Where an agitator shaft comes up through the floor of a fertilizer hopper, granules must be kept out of the gap around it. The floor is a flat steel plate with a 34 mm hole; the shaft is 29.5 mm and swings 28 degrees each way, nine times a second. Three screw heads stand on the floor around the hole, reaching 27 mm from the axis and 3 mm high. The agitator's underside sweeps 14 mm above the floor, and the outlets begin 50 mm from the axis. 800 covers are needed each year.

A shallow cap that simply sits on the floor does the job. The shaft centres it, and the agitator stops it from lifting more than 3 mm, so it needs no fastening and comes off with the agitator for cleaning.

Its 30 mm bore leaves 0.25 mm around the shaft, far less than a granule. The shaft rubs there, so the cap is acetal, which slides dry on steel and stands fertilizer.

The skirt is 64 mm outside and 58 mm inside at the foot. That clears the screw heads by 2 mm and stays 18 mm short of the outlets. At 11 mm high it leaves 3 mm under the agitator. The outer top edge is rounded by 4 mm, so that granules slide off.

Walls of about 3 mm all over and a slight taper outside suit injection moulding in a plain two-part tool.

The part in CadQuery (millimetres):

```python
"""Shaft cap."""

import cadquery as cq

SHAFT_CAP = [(29, 0), (32, 0), (31.4, 11), (15, 11), (15, 8), (28.5, 8)]

result = (
    cq.Workplane("XZ")
    .polyline(SHAFT_CAP)
    .close()
    .revolve(360, (0, 0, 0), (0, 1, 0))
    # inner corner under the top
    .edges("%CIRCLE")
    .edges(cq.selectors.RadiusNthSelector(1))
    .fillet(1)
    # outer top rim
    .edges("%CIRCLE")
    .edges(cq.selectors.RadiusNthSelector(-2))
    .fillet(4)
)
```
